Conveyor shafts of 30 mm run in two-bolt flange bearings: M14 bolts, 117 mm apart on a level line through the axis. We need the plate that ties such a bearing to the steelwork. The shaft comes with both bearings already on it and must go in from above.

Take the shaft's axis as datum. On the conveyors, the plate lies against the side of a tube that begins 85 mm away. Under a lifting table it lies against a leg that stands from 135 to 185 mm. A cover sheet rests on the plate's top edge, 45 mm above the axis. Past the axis, away from the support, there is 84 mm of room.

A pallet passing over the conveyor's end can put 7.4 kN down on one bearing; under the table it is 4 kN. The load acts 20 mm off the face that the bearing is bolted to. Six per station make 240 a year.

A slot open at the top lets the shaft drop in with its bearings on. I make it 33 mm wide for the 30 mm shaft, in a laser-cut plate of 10 mm S235, 280 x 90 mm.

The plate reaches 80 mm past the axis, which covers the bearing's foot, and 200 mm the other way. That laps the conveyor tube by 115 mm and covers the whole width of the table's leg, so one piece serves both places. The top edge lies 45 mm above the axis, where the cover rests.

At the tube's end, 7.4 kN x 85 mm = 0.63 kN·m gives 47 MPa. The load also acts 25 mm off the plate's middle, and that twist adds about 60 MPa in shear. Under the slot only 28.5 mm of height is left, so there the bearing's cast foot, bolted on both sides, has to bridge it. Holes of 15.5 mm take the M14 bolts. The plate is welded on and then powder coated.

CAD program (CadQuery, mm):

```python
"""Bearing cheek."""

import cadquery as cq

SIDES = (-1, 1)
PLATE = 10
CLEAR = {6: 6.6, 8: 9, 10: 11, 12: 13.5, 14: 15.5, 16: 17.5, 20: 21}
CONVEYOR_SHAFT = 30
CHEEK = (-80, 200, 90)
FLANGE_BOLTS = 117

start, end, h = CHEEK

shaft_slot = (
    cq.Workplane("XY")
    .box(CONVEYOR_SHAFT + 3, h + CONVEYOR_SHAFT + 3, PLATE, centered=(True, True, False))
    .edges("|Z")
    .fillet(15)
    .translate((0, h / 2, 0))
)

cheek = (
    cq.Workplane("XY")
    .box(end - start, h, PLATE, centered=(True, True, False))
    .edges("|Z")
    .fillet(8)
    .translate(((start + end) / 2, 0, 0))
    .cut(shaft_slot)
    .faces(">Z")
    .workplane(origin=(0, 0, PLATE))
    .pushPoints([(side * FLANGE_BOLTS / 2, 0) for side in SIDES])
    .hole(CLEAR[14])
)

result = cheek
```
